We need 400 a year of a support that joins a robot's sloping hoods to its body, two per robot, one on each long side. The body wall is vertical 3 mm aluminium sheet, which ends 15 mm above the hood's lower edge and can be welded before painting. Measure outward from the wall, up from the hood's lower edge and along from the middle.

The hoods' inner face slopes at 45° and would meet the plane of the wall 27.2 mm up. Screws come square through it at a point 17.3 mm out and 9.9 mm up: M6 at ±72, ±145 and ±231 mm along, M4 at ±121 mm. They reach 8 and 6 mm past that face, and nobody can get a spanner behind.

The M6 pairs at 145 and 231 mm hold lifting handles, whose grips lie 37.4 mm out. Allow 440 N straight up per handle. The place is wet.

Lifting is too much for a plain fold. The hand pulls 37.4 mm out from the wall, so 440 N upward puts 16.5 N·m on the fold. Over about 110 mm of rail that would give 100 MPa in 3 mm sheet alone, and 5052 softened by welding yields at 65 to 90 MPa. So 3 mm webs stand across the mouth of the fold at ±160 and ±216 mm, each with 10 mm of weld to the leg and 14 mm to the lip. Some 10 mm below the fold, each handle's two webs hold the lip with 1.65 kN, which is 27.5 MPa in them. The same 16.5 N·m goes on into the wall, which is 3 mm too and softened by the same welds. So the wall's designer is asked for a 3 mm plate outside under each handle, from 125 to 245 mm along and 100 mm down from the leg's lower edge, welded all round and to the leg. The webs end 2.8 mm above that edge, clear of the weld. The two sheets then share the moment at 50 MPa, and below the plate it has spread to at least twice the width. Until the wall has these plates, nobody may lift the robot by its handles.

5052-H32 folds well and welds to the aluminium wall. The rail is one 490 mm strip with a single sharp fold: a 28 mm leg laps the wall by 16 mm and a 35 mm lip follows the hood's 45° face. One long strip keeps all eight fixings in line, where separate brackets would each need placing.

The threads come from nuts pressed in from behind, in 8.7 mm holes for M6 and 5.4 mm for M4. A pull on the handle draws them tighter into the sheet. The holes and webs are symmetrical, so the same piece serves both sides. It is powder coated after welding.

CAD program (CadQuery, mm):

```python
"""Hood rail."""

import math
import cadquery as cq

TUB_W = 320
HOOD_T, HOOD_H = 2, 80
HOOD_Y = 190
CROWN_Y = 110
FIXING_UP = 16
HANDLE_X = 188
HANDLE_PITCH = 86
KNOB_X = 72
SEAM_SCREW_X = 121
RAIL_L = 490
RAIL_T = 3
RAIL_LEG = 28
RAIL_LIP = 35
WEB_AT, WEB_Z = (-216, -160, 160, 216), (2, 12)  # places along the rail; foot and top, up from the hood's lower edge
CLINCH = {4: 5.4, 6: 8.7}  # hole
SIDES = (-1, 1)


def rail(overhang, run, length, t, holes):
    """A strip on the tub's wall whose lip lies under the hood's slope, with webs that tie the lip to the leg."""
    slope = math.atan2(HOOD_H, run)
    sin, cos, tan = math.sin(slope), math.cos(slope), math.tan(slope)
    top = overhang * tan - HOOD_T / cos
    end = (RAIL_LIP * cos, top - RAIL_LIP * sin)
    section = [
        end,
        (0, top),
        (0, top - RAIL_LEG),
        (t, top - RAIL_LEG),
        (t, top - t * tan - t / cos),
        (end[0] - t * sin, end[1] - t * cos),
    ]
    piece = cq.Workplane("XZ").polyline(section).close().extrude(length / 2, both=True)
    # the bend, inside and then outside
    piece = piece.edges("|Y").edges(">>Z[-2]").fillet(t)
    piece = piece.edges("|Y").edges(">Z").fillet(2 * t)

    # x along the rail, y up the slope from the hood's lower edge, z outward
    facet = cq.Plane(origin=(overhang, 0, 0), xDir=(0, 1, 0), normal=(sin, 0, cos))
    for d, places in holes:
        piece = piece.cut(
            cq.Workplane(facet)
            .workplane(offset=-HOOD_T)
            .pushPoints(places)
            .circle(d / 2)
            .extrude(-t)
        )

    def lip(z):
        """Middle of the lip's sheet."""
        return (top - z) / tan - t / 2 / sin

    foot, head = WEB_Z
    web = [(t / 2, foot), (lip(foot), foot), (lip(head), head), (t / 2, head)]
    for y in WEB_AT:
        piece = piece.union(
            cq.Workplane("XZ", origin=(0, y, 0)).polyline(web).close().extrude(t / 2, both=True)
        )
    return piece


HANDLE_FEET = [(s * (HANDLE_X + e * HANDLE_PITCH / 2), FIXING_UP) for s in SIDES for e in SIDES]
KNOBS = [(s * KNOB_X, FIXING_UP) for s in SIDES]
SEAM_SCREWS = [(s * SEAM_SCREW_X, FIXING_UP) for s in SIDES]  # the M4 screws

holes = [(CLINCH[6], HANDLE_FEET + KNOBS), (CLINCH[4], SEAM_SCREWS)]

result = rail(HOOD_Y - TUB_W / 2, HOOD_Y - CROWN_Y, RAIL_L, RAIL_T, holes)
```
